- Protects the foam belly of an 840 g model glider that lands on grass without wheels.
- Datum: the belly's face is z = 0, down positive; x = 0 at the wing's leading edge, forward positive.
- The belly is nearly flat from x = -130 to 134 and about 40 mm wide.
- A cooling-air opening in the belly runs from x = 44.5 to 71.5 and 6.3 mm to each side of the centreline. At least 200 mm² must stay open, and not lie flat on the ground.
- Nothing may stand more than 3 mm below the belly.
- Hard landing: 5 g, about 41 N, while sliding forward.
- Every gram counts. 5,000 a year, used outdoors.

What is wanted is a light wear face over a long area, so I form it from 0.4 mm HIPS sheet. At 260 x 35 mm the flat sheet weighs 260 × 35 × 0.4 mm³ × 1.05 g/cm³ = 3.8 g.

Two hollow runners are drawn into it, 11.5 mm to either side of the centre. They take the sliding and stiffen the thin sheet lengthwise. They reach 2.5 mm below the belly, and their ends slope into the sheet over about 17 mm so that grass doesn't catch them.

Two 12 mm holes at x = 51 and 65 let the air out: 2 × 113 = 226 mm². They lie between the runners, 2.1 mm clear of flat ground. Round holes leave a 2 mm bridge across the middle of the opening.

The part in build123d (millimetres):

```python
"""Belly skid. Drawn upside down, as it is formed. Its runners keep the air outlets off the ground."""

from build123d import *

LEFT, RIGHT = 1, -1
BELLY_Z = 2.5
SKID_X, SKID_Y, SKID_T, RUNNER_AT, RUNNER_Y = (-130, 130), 17.5, 0.4, 11.5, 4
OUTLETS, OUTLET_D = (51, 65), 12  # air from the pylon's intake leaves past the speed controller, between the skid's runners


def inset(points, by):
    """The polygon with every side moved inward."""
    ring = list(zip(points[-1:] + points[:-1], points, points[1:] + points[:1]))
    turn = 1 if sum(p[0] * q[1] - q[0] * p[1] for _, p, q in ring) > 0 else -1
    moved = []
    for o, p, q in ring:
        m, n = (Vector(a[1] - b[1], b[0] - a[0]).normalized() * turn for a, b in ((o, p), (p, q)))
        shift = (m + n) * (by / (1 + m.dot(n)))
        moved.append((p[0] + shift.X, p[1] + shift.Y, *p[2:]))
    return moved


def outline(points, place):
    """A face through points (u, v), laid out by place; a third number blends that corner over so many millimetres."""
    spots = [Vector(place(*p[:2])) for p in points]
    corners = []
    for o, p, q, point in zip(spots[-1:] + spots[:-1], spots, spots[1:] + spots[:1], points):
        corners.append([p + (e - p).normalized() * min(point[2], 0.46 * (e - p).length) if e is not p else p for e in (o, p, q)] if point[2:] else [p])
    edges = []
    for corner, following in zip(corners, corners[1:] + corners[:1]):
        if len(corner) > 1:
            edges.append(Edge.make_bezier(*corner))
        edges.append(Edge.make_line(corner[-1], following[0]))
    return Face(Wire(edges))


def lofted(sections, ruled=True):
    with BuildPart() as body:
        loft(sections, ruled=ruled)
    return body.part.solid()


Y = Vector(0, 1, 0)


def hump(rows, half, high, lean, blend, wall):
    """A formed bead along x, whose section sinks into the sheet by each row's (x, depth); wall moves it outward."""
    foot = half + 3 * lean / high
    section = inset([(-foot, -3), (foot, -3), (half - lean, high, blend + 0.7 * wall), (lean - half, high, blend + 0.7 * wall)], -wall)
    return lofted([outline(section, lambda y, z: (x, y, z - depth)) for x, depth in rows])


def skid_runners(wall=0.0):
    end, high = (SKID_X[1] - SKID_X[0]) / 2 - 2, BELLY_Z - SKID_T
    runner = hump([(-end, high + 0.6), (22 - end, 0), (end - 22, 0), (end, high + 0.6)], RUNNER_Y, high, 1.6, 1.4, wall)
    return [runner.moved(Location(Y * side * RUNNER_AT)) for side in (LEFT, RIGHT)]


with BuildPart() as skid:
    with BuildSketch():
        Rectangle(SKID_X[1] - SKID_X[0], 2 * SKID_Y)
        with Locations(*((x - sum(SKID_X) / 2, 0) for x in OUTLETS)):
            Circle(OUTLET_D / 2, mode=Mode.SUBTRACT)
    extrude(amount=SKID_T)
    for runner in skid_runners(SKID_T):
        add(runner.split(Plane.XY))
    add(skid_runners(), mode=Mode.SUBTRACT)

result = skid.part
```
